The fuse holder of a 27 kV outdoor cutout makes its upper connection here, at 100 A continuous and no more than 3.5 A/mm². Measure from the arm bolt's axis (M8, 8 mm square neck) and the top face of the steel hood; x outward, z up.

The root is clamped between hood and terminal, which share a 6 mm rivet at x = 20. The hood has a window from x = 30 to 50, 27 mm wide. Under the hood, a coil spring of 26.5 mm outside and 21.5 mm inside presses down with 99 N at x = 106.9; its lower end is at z = -29.5.

The holder's cap has a crown 12.6 mm across its top, at x = 109 and z = -29.5 when closed. It swings in from outside, up to about 3.6 mm to either side, and must be held until pulled. With the holder open, a loose 4 mm rivet at x = 88 stops the contact after 2 mm of drop. We build 20,000 a year.

Current and spring force are kept apart: half-hard copper carries the 100 A, and the coil gives the pressure. The strip is 26 x 2 mm. Beside the rivet's slot 43 mm² remain, so it runs at 100 / 43 = 2.3 A/mm². It is stamped, bent and silvered.

The root lies flat against the terminal. The strip then drops 31.5 mm through the window, which makes room for the spring.

One embossed seat does two jobs. Its upper side, 21 mm across at the root, centres the spring; its lower side is a socket 2 mm deep for the crown. The socket's mouth is 21 mm wide, so it catches a cap that comes (21 - 12.6) / 2 = 4.2 mm aside. Its front wall stands 0.1 mm from the closed crown and holds it.

The open contact hangs about 3.5 mm low at its front, so the tip turns up by 5.5 mm; otherwise the cap would strike its edge. The slot, 6.6 x 4.5 mm, lets the contact tilt on the loose rivet.

The model, in build123d:

```python
"""Top contact, from the arm bolt's axis; z = 0 is the middle of the root's thickness, 1 mm above the hood's top face."""

from build123d import *

BOLT_X = 73
NECK_HOLE = 9
TUBE_X = 182
REACH = TUBE_X - BOLT_X
SEAT_D = 17
SEAT_H = 2
CROWN_D = 12.6
SEAT_X = REACH - (SEAT_D - CROWN_D) / 2 + 0.1  # the cap leans on the socket's front wall, and has room behind it to run on when slammed shut
CONTACT_T, CONTACT_W, CONTACT_R, CONTACT_DROP, CONTACT_TIP_R = 2, 26, 5, 31.5, 6
CONTACT_PATH = [(-14, 0), (38, 0), (80, -CONTACT_DROP), (REACH + 13, -CONTACT_DROP), (REACH + 24, 5.5 - CONTACT_DROP)]  # root and lead-in
SAG_X = 88
SAG_HOLE = 4.5
SAG_SLOT = 6.6
HEAD_RIVET_X = 20
HEAD_RIVET_HOLE = 6.2
ON = (Align.CENTER, Align.CENTER, Align.MIN)


def bent_strip(path, thickness, radius, width):
    """A strip along a path in XZ, with this inner radius at its bends."""
    with BuildPart() as strip:
        with BuildSketch(Plane.XZ):
            with BuildLine():
                FilletPolyline(path, radius=radius + thickness / 2)
            trace(line_width=thickness)
        extrude(amount=width / 2, both=True)
    return strip.part


def emboss(thickness):
    """Raises a round seat from sheet whose middle plane is the current place."""
    for level, mode in ((thickness / 2, Mode.ADD), (-thickness / 2, Mode.SUBTRACT)):
        with Locations((0, 0, level)):
            Cone(SEAT_D / 2 + SEAT_H, SEAT_D / 2, SEAT_H, align=ON, mode=mode)


with BuildPart() as contact:
    add(bent_strip(CONTACT_PATH, CONTACT_T, CONTACT_R, CONTACT_W))
    fillet(contact.faces().sort_by(Axis.X)[-1].edges().sort_by(SortBy.LENGTH)[:2], CONTACT_TIP_R)
    with Locations((SEAT_X, 0, -CONTACT_DROP)):
        emboss(CONTACT_T)
    with BuildSketch(Plane.XY.offset(-CONTACT_DROP)), Locations((SAG_X, 0)):
        SlotOverall(SAG_SLOT, SAG_HOLE)
    extrude(amount=CONTACT_T, both=True, mode=Mode.SUBTRACT)
    Box(NECK_HOLE, NECK_HOLE, CONTACT_T, mode=Mode.SUBTRACT)
    with Locations((HEAD_RIVET_X, 0)):
        Hole(HEAD_RIVET_HOLE / 2)

result = contact.part
```
